A robot's head turns ±60° on a hollow shaft, which also brings the head's cables up. Measure everything from the shaft's lower end.

Two 6805 bearings (25 × 37 × 7 mm) carry it, at 25.5 to 32.5 mm and 108 to 115 mm. The upper one is to be tight on the shaft and slides into its housing; the lower one is already pressed into the housing, so the shaft must slide through it. A belt pulley with a 25 mm bore sits on the lower end, up to the lower bearing. Its M6 dog screw, 16 mm up on the left, must drive the shaft positively with 1.2 N m. Opposite, at the same height, the pulley's M4 set screw bears on the shaft. On top, at 123 mm, the head's yoke is held by four M3 on a 33 mm circle, at 45° to the robot's axes. The cables need 15 mm of free way, bushed at both ends.

Worst case is a 50 N push on the head, 98 mm above the upper bearing. Make 150 a year.

Cables inside and bearings outside settle most of this shaft. An 18 mm bore leaves 15 mm or more inside the bushes, and the 25 mm bearings leave a wall of 3.5 mm. The push gives 50 × 98 = 4,900 N mm; where the shaft is thinnest, 24.4 mm outside, that is about 5 MPa. Aluminium 6061-T6 is ample and turns quickly.

Assembly sets the diameters. The top 8 mm seat is 25.01 mm, tight in the upper bearing. The lower 34 mm is 24.99 mm, so the lower bearing and the pulley slide on. Between them the shaft is relieved to 24.4 mm, so the upper bearing is pressed only over the last 8 mm.

A 28.5 mm step above the upper seat bears on the bearing's inner ring alone. Above it, a flange of 40 × 6 mm gives the yoke its four M3 threads.

The dog screw enters a 6.1 mm cross hole, so the pulley can't slip. It has at least 0.1 mm of play there, about half a degree of the head's turn; the set screw takes this up, so the head keeps its zero.

CAD program (FreeCAD, mm):

```python
"""Neck spindle. Only the upper bearing is tight on it; the lower one and the pulley slide on, and it is relieved between them."""

import math
import FreeCAD as App
import Part
from FreeCAD import Vector

SHAFT_K5 = 0.01
SHAFT_G5 = -0.01
LEAD_IN = 0.5  # chamfer round the shaft's lower end


def circle_of(r, count, start=0):
    return [(r * math.cos(math.radians(start + k * 360 / count)), r * math.sin(math.radians(start + k * 360 / count))) for k in range(count)]


PAN_BEARING = (25, 37, 7)
HOUSING_TOP = 1309
SPINDLE_Z0, SPINDLE_Z1, SPINDLE_BORE, SPINDLE_FLANGE, SPINDLE_STEP_D, DOG_HOLE_D = 1194, 1317, 18, (40, 6), 28.5, 6.1
SPINDLE_RELIEF_D, SPINDLE_SEATS = 24.4, (34, 8)  # lengths of the sliding seat below and the tight one above
YOKE_SCREWS = circle_of(16.5, 4, 45)
DOG_Z = 1210
UP = Vector(0, 0, 1)


def level(points, z):
    return [Vector(x, y, z) for x, y in points]


def bore(shape, places, d, depth, way=UP):
    return shape.cut([Part.makeCylinder(d / 2, depth, place, way * -1) for place in places])


def turned(profile):
    """The half section (radius, z) of a round piece."""
    points = [Vector(r, 0, z) for r, z in profile]
    return Part.Face(Part.makePolygon(points + points[:1]))


SPINDLE_L = SPINDLE_Z1 - SPINDLE_Z0

r, tight, relief, inside = (PAN_BEARING[0] + SHAFT_G5) / 2, (PAN_BEARING[0] + SHAFT_K5) / 2, SPINDLE_RELIEF_D / 2, SPINDLE_BORE / 2
(flange_d, flange_t), (lower, upper), shoulder = SPINDLE_FLANGE, SPINDLE_SEATS, HOUSING_TOP - SPINDLE_Z0
spindle = turned([(inside, 0), (r - LEAD_IN, 0), (r, LEAD_IN), (r, lower), (relief, lower + 1), (relief, shoulder - upper - 1), (tight, shoulder - upper), (tight, shoulder), (SPINDLE_STEP_D / 2, shoulder),
                  (SPINDLE_STEP_D / 2, SPINDLE_L - flange_t), (flange_d / 2, SPINDLE_L - flange_t), (flange_d / 2, SPINDLE_L), (inside, SPINDLE_L)]).revolve(Vector(0, 0, 0), UP, 360)
spindle = bore(spindle, level(YOKE_SCREWS, SPINDLE_L), 3, flange_t)
spindle = bore(spindle, [Vector(0, -r - 1, DOG_Z - SPINDLE_Z0)], DOG_HOLE_D, 6, Vector(0, -1, 0))

result = spindle
Part.show(result)
```
